These sheets form the iron core of a servo rotor, 42 mm long in two equal packs on a 16.97 mm shaft with a single keyway, 2 mm wide and 0.8 mm deep; with 84 sheets of 0.5 mm a rotor, 252,000 are needed a year. Each pack carries ten arc magnets with a 21.1 mm inside diameter and 0.7 mm gaps between them, and the second row must stand 3 degrees round from the first, to cancel the pull of a 12-slot stator. The core passes up to 4.45 N m to the shaft, with glue to help, at up to 6,000 rpm.

At this number the sheet is stamped, pierced and blanked in one stroke so that bore, tab and rim run true. M400-50A in 0.5 mm carries the magnets' flux, and the steel shaft inside helps.

The ring is 21 mm outside with a 17 mm bore, which leaves 0.05 mm of glue under each magnet. Ten ribs, 0.6 mm wide and 0.5 mm high, stand in the gaps and space the magnets without a jig. A 1.97 mm wide tab stands 0.65 mm in from the bore and enters the keyway.

Ten poles and twelve slots pull 60 times a turn, once every 6 degrees, so two rows 3 degrees apart oppose each other. One sheet serves both rows: the tab lies 1.5 degrees off the middle of a pole. Turned over, a pack stands 1.5 degrees the other way, on the same keyway. That saves a second die and a second keyway.

The model, in build123d:

```python
"""Rotor lamination."""

from build123d import *

SLIP = 0.03
SHEET = 0.5
POLES, SKEW, CORE_D, CORE_BORE, RIB_W, RIB_H = 10, 3, 21, 17, 0.6, 0.5
CORE_KEY_W = 2
TAB_H = 0.65


def rotor_section():
    """The tab lies half the skew off a pole, so a pack that is turned over stands skewed against the first."""
    with BuildSketch() as section:
        Circle(CORE_D / 2)
        with PolarLocations(CORE_D / 2, POLES, start_angle=180 / POLES - SKEW / 2):  # ribs that space the magnets
            Rectangle(2 * RIB_H, RIB_W)
        Circle(CORE_BORE / 2, mode=Mode.SUBTRACT)
        with Locations((CORE_BORE / 2, 0)):
            Rectangle(2 * TAB_H, CORE_KEY_W - SLIP)
    return section.sketch


with BuildPart() as sheet:
    extrude(rotor_section(), amount=SHEET)

result = sheet.part
```
